Needed: the base of a gas-tight power housing on a sewer crawler's deck, 60 a year.

Datum: centreline, and the front pair of deck nuts; y runs aft, in mm.
- Deck: M4 nuts at (±29, 0) and (±29, 165).
- Lid: walls cover x ±33, y 24 to 158; its room is x ±24, y 30 to 152, corner radius 6.5. Ears 7 thick with 4.5 holes at (±37.5, 44), (±37.5, 103), (±14, 19.5), (±14, 162.5).
- Inside, on feet 3 thick for M2.5: converter at (±13.1, 81.4) and (±13.1, 128.6); modem at (-13, 38) and (13, 64); fuse at (-18, 144).
- Bare earth point for an M3 x 6 screw at (17, 144), under 1.2 of washer and lug.
- Gas at 0.8 bar, relieved at 1 bar; water outside to 5 m.
- The converter's heat must reach the deck.

Everything here either seals, carries screws or conducts heat, so one flat plate of 6061-T6 does it: 6 mm thick, milled and hard anodised.

An O-ring groove, 2 wide and 1.15 deep, follows the lid's room, with its middle 2.4 mm outside. All lid and deck screws lie beyond the groove, so they may pass through. At 1 bar the gas lifts the lid with about 0.1 x 6,700 = 670 N, or 84 N for each of eight M4 screws.

The module screws lie inside the seal. Their M2.5 holes end 4.4 mm down, which leaves 1.6 mm of metal. The earth screw's hole needs 6.4 mm and would break through, so it gets a boss 9 mm across and 3 mm high. Its top is masked from the anodising.

Ears joined by a ledge carry the outer lid screws. The converter stands straight on the plate, and the plate on the deck.

The part in CadQuery (millimetres):

```python
"""Housing floor. The front pair of deck nuts lies at y = 52 here, so each y is 52 more than in the brief; z = 0 is the deck's top."""

import cadquery as cq

PITCH = {2: 0.4, 2.5: 0.45, 3: 0.5, 4: 0.7, 5: 0.8}
CLEARANCE = {2: 2.4, 2.5: 2.9, 3: 3.4, 4: 4.5, 5: 5.5}
GROOVE_W = 2
GROOVE_H = 1.15
LAND = 2.4
BOX_HALF = 33
BOX_Y0 = 76
BOX_Y1 = 210
BOX_FLOOR = 6
BOX_ROOM = (-24, 24, 82, 204, 6.5)
BOX_LEDGE, BOX_EAR_Y = 37.5, (96, 155)
CONVERTER_Y = 157
MODEM_Y = 103
FUSE_AT = (-18, 196)
EARTH_AT = (17, 196)
CONVERTER_HOLES = [(x, y) for x in (-13.1, 13.1) for y in (-23.6, 23.6)]  # DOSA quarter brick
EARTH_Z = BOX_FLOOR + 3
EAR_R = 5

BOX_EARS = [(x, y) for x in (-BOX_LEDGE, BOX_LEDGE) for y in BOX_EAR_Y] + [(x, y) for x in (-14, 14) for y in (BOX_Y0 - 4.5, BOX_Y1 + 4.5)]
FLOOR_SCREWS = [(x, y) for x in (-29, 29) for y in (52, 217)]
CONVERTER_SCREWS = [(x, CONVERTER_Y + y) for x, y in CONVERTER_HOLES] + [(-13, MODEM_Y - 13), (13, MODEM_Y + 13), FUSE_AT]


def eared():
    """With its ears, and the ledge that joins those of each side."""
    y0, y1 = BOX_EAR_Y
    middle = (y0 + y1) / 2
    side = BOX_HALF + 1
    body = (
        cq.Workplane("XY")
        .center(0, (46 + 223) / 2)
        .rect(2 * side, 223 - 46)
        .extrude(BOX_FLOOR)
        .edges("|Z")
        .fillet(5)
    )
    ledge = cq.Workplane("XY").center(0, middle).rect(2 * BOX_LEDGE, y1 - y0).extrude(BOX_FLOOR)
    body = body.union(ledge)
    for y in (y0, middle, y1):
        ears = cq.Workplane("XY").center(0, y).slot2D(2 * (BOX_LEDGE + EAR_R), 2 * EAR_R).extrude(BOX_FLOOR)
        body = body.union(ears)

    inside = [(side, y0 - EAR_R), (side, y1 + EAR_R)]
    inside += [(BOX_LEDGE, y) for y in (y0 + EAR_R, middle - EAR_R, middle + EAR_R, y1 - EAR_R)]

    def is_inside(edge):
        c = edge.Center()
        return any(abs(abs(c.x) - x) < 0.01 and abs(c.y - y) < 0.01 for x, y in inside)

    return body.edges("|Z").filter(is_inside).fillet(3.3)


def room(by):
    """The box's room, grown all round, as deep as the groove."""
    x0, x1, y0, y1, r = BOX_ROOM
    return (
        cq.Workplane("XY", origin=((x0 + x1) / 2, (y0 + y1) / 2, BOX_FLOOR))
        .rect(x1 - x0 + 2 * by, y1 - y0 + 2 * by)
        .extrude(-GROOVE_H)
        .edges("|Z")
        .fillet(r + by)
    )


def bore(points, level, d, depth):
    """Holes down from that level."""
    return cq.Workplane("XY", origin=(0, 0, level)).pushPoints(points).circle(d / 2).extrude(-depth)


def thread(body, points, level, d, depth):
    """Tapped holes, and the core drill's run beyond the thread."""
    pitch = PITCH[d]
    return body.cut(bore(points, level, d, depth)).cut(bore(points, level, round(d - pitch, 2), depth + 1.6 * pitch))


def make_housing_floor():
    floor = eared()
    floor = floor.union(cq.Workplane("XY").center(*EARTH_AT).circle(9 / 2).extrude(EARTH_Z))

    # A face groove for an O-ring
    floor = floor.cut(room(LAND + GROOVE_W / 2).cut(room(LAND - GROOVE_W / 2)))

    # Through holes for the floor's screws and the box's
    floor = floor.cut(bore(FLOOR_SCREWS, BOX_FLOOR + 1, CLEARANCE[4], BOX_FLOOR + 2))
    floor = floor.cut(bore(BOX_EARS, BOX_FLOOR + 1, 4, BOX_FLOOR + 2))

    # Screw length, less the grip, and 1.5 pitches to spare
    floor = thread(floor, CONVERTER_SCREWS, BOX_FLOOR, 2.5, 6 - 3 + 1.5 * PITCH[2.5])
    floor = thread(floor, [EARTH_AT], EARTH_Z, 3, 6 - 1.2 + 1.5 * PITCH[3])
    return floor


result = make_housing_floor()
```
